- The duct round the impeller of a rescue buoy's waterjet; 2,000 a year.
- Datum: the jet's axis, and the rear face of the intake housing. Distances run aft; y is sideways, z up.
- Intake housing: bore of 100 mm at its rear, round down to about z -27; below that it is 82 mm wide and open toward the grille, and this part must close it from behind; M4 threads at y ±35, z 68 and y ±54, z -36.
- Impeller: PA6-GF30, 77.2 mm across, from 13 to 39 mm.
- Outlet: meets this part at 42 mm, with a spigot 81.2 mm across and 1.5 mm long. Four M4 screws on the diagonals, 47 mm from the axis, reach 10 mm past the joint.
- Grille below: bolted up by M4 at 10.5 mm, y ±22, against a face at z -56.2. It ends at 18 mm. Suction can push each bolt point up with 215 N.
- The shell around leaves 66.7 mm to either side and 79.7 mm upward. It needs steadying at the housing joint.
- 28 l/s at 0.5 bar; salt water and sand.

The bore must stay round and close to the blades, so the part is moulded in stiff PA6-GF30, with the bore on one core. That core needs draft: the bore falls from 78.6 to 78.0 mm, which leaves a tip gap of 0.7 mm at the front and 0.4 mm at the rear. In water this nylon swells by some 0.5%. The impeller is of the same material, and the bore grows with it; even if the impeller grew alone, it would take only 0.2 mm of the gap.

A lip 99.7 mm across centres the part in the housing. From there the duct narrows to the bore. A 3 mm flange takes the four screws and closes the housing below the lip, and its edge follows the shell with about 0.7 mm of play to steady it.

The barrel's wall is 3.5 mm. Four columns outside it hold heat-set M4 inserts for the outlet, and are cored from the front so that they don't sink. A recess of 81.4 mm takes the outlet's spigot.

Below, a ledge 80 mm wide and 3.5 mm thick carries the grille's two rear rivet nuts. Two loads of 215 N, 7.5 mm from its root, bend it with about 20 MPa. The 3 mm flange that holds it gets more, about 32 MPa, which is roughly a third of the material's strength when wet.

The model, in build123d:

```python
"""Pump body. X runs aft along the jet's axis, and the rear face of the intake housing lies at x = 140; Y is sideways, Z up."""

import math
from build123d import *

INSERT_HEAD = 0.8
INSERTS = {3: (5, 14), 4: (6, 16), 5: (7, 17)}  # rivet nuts, by thread: body, length; only the M4 body is used here
DRAFT = 0.0096  # 0.55 degrees
COVE, RIB_COVE = 1.5, 0.8  # radii in the mouldings' inside corners, between walls and at the root of a rib or boss
POD = (71, -68, 8, 84, 300, 180, 20)  # half width; heights of bottom, widest line and top; radii of sides, crowns and corners
POD_WALL = 3
GRILLE_REAR = 158
GRILLE_HALF = 40
GRILLE_TOP = -57
GRILLE_PITCH = 11
GRILLE_SCREWS = [(x, s * 2 * GRILLE_PITCH) for x in (44.5, 150.5) for s in (-1, 1)]
LEDGE_Z = GRILLE_TOP + INSERT_HEAD
LEDGE_THICK = 3.5
INTAKE_FLOOR = 33.5
INTAKE_END = 140
INTAKE_R = 49
FLANGE_SCREWS = [(s * y, z) for y, z in ((35, 68), (54, -36)) for s in (-1, 1)]
BORE_D = 78
BARREL_D = 85
PUMP_END = 182
OUTLET_SCREW_R = 47
LUG_R = OUTLET_SCREW_R - 1  # the middle of a screw column
IMPELLER_FRONT = 153
SIDES = (-1, 1)  # port, starboard


def faces_by_edge(solid):
    sides = {}
    for face in solid.faces():
        for edge in face.edges():
            sides.setdefault(edge, []).append(face)
    return {edge: faces for edge, faces in sides.items() if len(faces) == 2}


def nooks(solid, where=lambda p: True):
    """The edges in inside corners, of those whose middle passes the test."""
    return [e for e, (a, b) in faces_by_edge(solid).items() if where(e @ 0.5) and a.normal_at(e @ 0.5).cross(b.normal_at(e @ 0.5)).dot(e % 0.5) < -0.1]


def pod_section(x, inset=0.0, sizes=POD):
    """The crowned square of the shell around, across X, or one that lies inside it by the inset."""
    half, low, widest, high, side_r, top_r, corner_r = sizes
    sag = lambda radius, off: radius - inset - math.sqrt((radius - inset) ** 2 - off ** 2)
    corners = []
    for crown, way in ((low + inset, 1), (high - inset, -1)):
        y = half / 2
        for _ in range(20):
            z = crown + way * sag(top_r, y)
            y = half - inset - sag(side_r, z - widest)
        corners.append((y, crown, z))
    with BuildSketch(Plane.YZ.offset(x)) as section:
        with BuildLine():
            for s, (y, crown, z) in zip(SIDES, corners):
                ThreePointArc((-y, z), (0, crown), (y, z))
                ThreePointArc((s * corners[0][0], corners[0][2]), (s * (half - inset), widest), (s * corners[1][0], corners[1][2]))
        make_face()
        fillet(section.vertices(), corner_r - inset)
    return section.sketch.face()


def turned(profile, axis=Axis.X):
    """A solid of revolution from corners (along the axis, diameter)."""
    corners = [(a, d / 2, 0) if axis == Axis.X else (d / 2, 0, a) for a, d in profile]
    return Solid.revolve(Face(Wire.make_polygon(corners)), 360, axis)


def across(x, y=0.0, z=0.0, way=1):
    """A plane that faces aft, or forward."""
    return Plane((x, y, z), x_dir=(0, way, 0), z_dir=(way, 0, 0))


def ring_of(count, radius, start=45):
    return [(radius * math.cos(math.radians(start + 360 * k / count)), radius * math.sin(math.radians(start + 360 * k / count))) for k in range(count)]


def bore(plane, d, depth):
    """A round hole that goes into the plane."""
    return plane * Solid.make_cylinder(d / 2, depth, Plane.YX)


def post(plane, d, height, taper=1.0):
    """A boss or peg that stands on the plane and narrows by its draft."""
    return plane * Solid.make_cone(d / 2, d / 2 - height * math.tan(math.radians(taper)), height)


def lofted(*sections):
    """A ruled solid through polygons, each given as x and its corners (y, z)."""
    return Solid.make_loft([Wire.make_polygon([(x, y, z) for y, z in corners]) for x, corners in sections], ruled=True)


def oblong(y, half, low, high):
    return [(y - half, low), (y + half, low), (y + half, high), (y - half, high)]


def flange(x):
    """Intake and pump meet in a bulkhead, which steadies the shell."""
    with BuildPart() as plate:
        extrude(pod_section(x, POD_WALL + DRAFT * INTAKE_END + 0.7), amount=POD_WALL, dir=(1, 0, 0))
        split(bisect_by=Plane.XY.offset(LEDGE_Z))
    return plate.part


def ledge_seats():
    """Where the grille's four rivet nuts sit: two under the housing's ledge, and the last two under this part's."""
    return [Plane((x, y, LEDGE_Z), z_dir=(0, 0, -1)) for x, y in GRILLE_SCREWS]


def ledge(root, end, half):
    middle, draft = (LEDGE_Z + LEDGE_THICK / 2), DRAFT * (end - root) / 2
    return lofted(*((x, oblong(0, half + d, middle - LEDGE_THICK / 2 - d, middle + LEDGE_THICK / 2 + d)) for x, d in ((root, draft), (end, -draft))))


def lug(x, angle, length):
    """A screw column on the outside of barrel or outlet, from x aft."""
    with BuildPart() as column:
        with BuildSketch(across(x)), PolarLocations(LUG_R, 1, angle):
            SlotCenterToCenter(2, 9.6)
        extrude(amount=length, taper=0.55)
    return column.part


def filled(outline, axis=Axis.X):
    """All that lies between a turned outline and its axis."""
    return turned([(outline[0][0], 0), *outline, (outline[-1][0], 0)], axis)


plate, throat, lip = INTAKE_END + POD_WALL, IMPELLER_FRONT - 3, INTAKE_END - 3
pilot = 2 * (INTAKE_R + DRAFT * (lip - INTAKE_FLOOR)) - 0.3
with BuildPart() as barrel:
    add([filled([(plate, BARREL_D + 0.7), (PUMP_END, BARREL_D)]), *(lug(plate, 45 + 90 * k, PUMP_END - plate) for k in range(4))])
    fillet(nooks(barrel.part), RIB_COVE)
with BuildPart() as pump:
    add([flange(INTAKE_END), ledge(plate, GRILLE_REAR, GRILLE_HALF)])
    add(filled([(lip, pilot - 1), (lip + 0.5, pilot), (INTAKE_END, pilot), (plate, pilot - 6), (throat + 0.5, BARREL_D)]))
    fillet(nooks(pump.part, lambda p: p.X > INTAKE_END + 1 and p.Z > LEDGE_Z + LEDGE_THICK - 1), COVE)
    add(barrel.part)
    add(turned([(lip, 0), (lip, pilot - 4), (INTAKE_END + 1, BORE_D + 10), (throat - 4, BORE_D + 3), (throat, BORE_D + 0.6), (PUMP_END - 1.6, BORE_D), (PUMP_END - 1.6, BORE_D + 3.4),
                (PUMP_END, BORE_D + 3.4), (PUMP_END, 0)]), mode=Mode.SUBTRACT)
    for insert, core in zip(ring_of(4, OUTLET_SCREW_R), ring_of(4, LUG_R)):  # heat-set inserts M4, and cores under them
        add([post(across(PUMP_END, *insert, -1), 5.1, 8.5, 0.6), post(across(PUMP_END, *insert, -1), 4.8, 12), post(across(lip, *core), 5.4, PUMP_END - 14 - lip, 0.6)], mode=Mode.SUBTRACT)
    add([bore(across(plate, y, z), 4.5, POD_WALL) for y, z in FLANGE_SCREWS], mode=Mode.SUBTRACT)
    add([bore(seat.offset(1), INSERTS[4][0], 6) for seat in ledge_seats()[2:]], mode=Mode.SUBTRACT)

result = pump.part
```
